Design the hand lever of an over-centre latch that holds down the lid of a washable box. Distances are from the lever's pin.

- Pin: 3 mm, 24 mm long, fast in a link 16.4 mm wide. The lever turns on its ends.
- The link's other pin, 22 mm away, sits in two lugs on the box, 23 mm over their outsides; the lever must swing past them.
- Keeper on the lid: a rounded ridge 38 mm long and about 3 mm thick. Its catching point is 75.3 mm away at dead centre and 74.2 mm when locked.
- Locked, the link has gone 21 degrees past dead centre. The lever must stop there against the link's side, 2 mm off its centreline.
- Holding pull about 65 N, with no separate spring.
- A gloved hand opens it with 30 N or less.
- Runs dry, washed at 60 °C; 20,000 a year.

With no separate spring allowed, the lever itself must stretch. Acetal is springy and runs dry on the pin, and moulding forms blade, hook and bearings together.

Unloaded, the hook lies 71.8 mm from the pin. It is therefore drawn out 3.5 mm at dead centre and 2.5 mm when locked. A straight blade would be far too stiff for that, so this one bows about 18 mm to the side of the pull and bends. It is 37 mm wide and 3.2 mm thick at the thinnest point of the bow. At an estimated 90 N it sees 6 x 90 x 18 / (37 x 3.2²) = 26 MPa.

Two gussets, 26 mm apart inside, pass outside the lugs and carry the pin's bosses. Pockets core the bosses out. The bore is 3.3 mm, so the pin's ends turn freely.

A 3 mm nose meets the link halfway along and ends the travel. A claw at the lower end gives the fingers a hold.

CAD program (build123d, mm):

```python
"""Latch lever."""

from functools import cache
from math import atan2, degrees, radians, tan
from build123d import *

WALL = 3
DRAFT = 0.6
FRONT = -196
LOW = 160
LUG_GAP = 17
PIVOT_Y = -202.5
PIVOT_Z = 120.5
LINK = 22
LINK_WEB = 4
EYE_R = 4.5
PIVOT_BORE = 3.3
LEVER_WIDTH = 38
CHEEK_X = 13
CHEEK = 3
LOCKED = 12
HOOK, FLEX, CLAW = (70, 15.8), (25, 23.5), -8
BLADE_OUT = [(-12.5, CLAW), (-12, 17, 12), (50, 31.2, 6), (73.4, 22, 3), (73.6, 11)]
BLADE_IN = [(70.1, 11), (69.95, 19.7, 0.8), (49.7, 27.6, 3), (-9, 14.8, 9), (-9.5, CLAW)]
GUSSET = [(-10.5, 2), (-3, 2), (3, -2), (23, 23), (-2, 17.5), (-8, 14), (-10.5, 8)]
PIN_BOSS = [(-4.3, 16.5), (-4, -6, 3.5), (4, -6, 3.5), (4.3, 19)]
CATCH = (2, 13.1)


def slope(angle):
    return tan(radians(angle))


def turned(point, angle):
    return Vector(point).rotate(Axis.Z, angle)


def shape(corners):
    """A face through corners (u, v), or (u, v, radius) where they are round."""
    with BuildSketch() as sketch:
        Polygon(*[c[:2] for c in corners])
        for u, v, radius in (c for c in corners if len(c) == 3):
            fillet(sketch.vertices().sort_by_distance((u, v, 0))[0], radius)
    return sketch.face()


def both_sides(corners):
    return [*corners, *[(-c[0], *c[1:]) for c in reversed(corners)]]


def prism(corners, plane=Plane.YZ, half=300):
    with BuildPart() as part:
        extrude(plane * shape(corners), half, both=True)
    return part.part


def tapered(corners, start, end, angle):
    """A solid that has its corners at height start and narrows by angle toward height end."""
    face = Pos(0, 0, start) * shape(corners)
    with BuildPart() as part:
        extrude(face if face.normal_at().Z * (end - start) > 0 else -face, abs(end - start), taper=angle)
    return part.part


def plate(corners, x, thickness, z, angle):
    """An upright plate at x that has its thickness at height z, and thins upward by angle a side (downward if negative)."""
    ends = min(c[1] for c in corners) - 1, max(c[1] for c in corners) + 1
    wedge = both_sides([(thickness / 2 - (h - z) * slope(angle), h) for h in ends])
    return Pos(x, 0, 0) * (prism(corners) & prism(wedge, Plane.XZ))


def hooked(swing):
    """The lever's angle and its blade's bend, with the hook on the keeper and the link swung toward the wall."""
    reach = Vector(FRONT, LOW) + CATCH - Vector(PIVOT_Y, PIVOT_Z) - turned((0, -LINK), swing)
    for bend in (k / 10 for k in range(150)):
        hook = Vector(FLEX) + turned(Vector(HOOK) - FLEX, bend)
        if hook.length > reach.length + 0.1:
            return degrees(atan2(reach.Y, reach.X) - atan2(hook.Y, hook.X)), bend


def claw_gap():
    return plate([(-14, CLAW - 1), (-8, CLAW - 1), (-8, 6), (-14, 6)], 0, LUG_GAP, 6, DRAFT)


def boss_pockets():
    """They core the pin's bosses out from the blade's outer face."""
    pocket = tapered(both_sides([(1.9, -2.1, 1), (1.9, 2.1, 1)]), 22, 4, DRAFT)
    return [Pos(side * (CHEEK_X - 0.5), 0, 0) * pocket for side in (-1, 1)]


@cache
def make_lever():
    with BuildPart() as lever:
        add(plate([*BLADE_OUT, *BLADE_IN], 0, LEVER_WIDTH, CLAW, DRAFT))
        add(claw_gap(), mode=Mode.SUBTRACT)
        # gussets that pass outside the lugs, a boss on each for the pin, and a web between the bosses
        width = CHEEK_X + CHEEK + 0.5 - LUG_GAP / 2
        for side in (-1, 1):
            add(plate(GUSSET, side * (CHEEK_X + CHEEK / 2), CHEEK, 20, -DRAFT))
            add(plate(PIN_BOSS, side * (LUG_GAP + width) / 2, width, 0, -DRAFT))
        add(prism(both_sides([(1.1, EYE_R + 1), (1.3, 18)]), half=CHEEK_X))
        add(boss_pockets(), mode=Mode.SUBTRACT)
        # the nose that stops on the link, past dead centre
        y, z, _ = turned((LINK / 2, LINK_WEB / 2 + 3), 90 + LOCKED - hooked(LOCKED)[0])
        add(plate([(y - 3.2, 19.5), (y - 3, z - 3, 2.9), (y + 3, z - 3, 2.9), (y + 3.2, 20.5)], 0, WALL, 20, -DRAFT))
        Cylinder(PIVOT_BORE / 2, LEVER_WIDTH, rotation=(0, 90, 0), mode=Mode.SUBTRACT)
    return lever.part


result = make_lever()
```
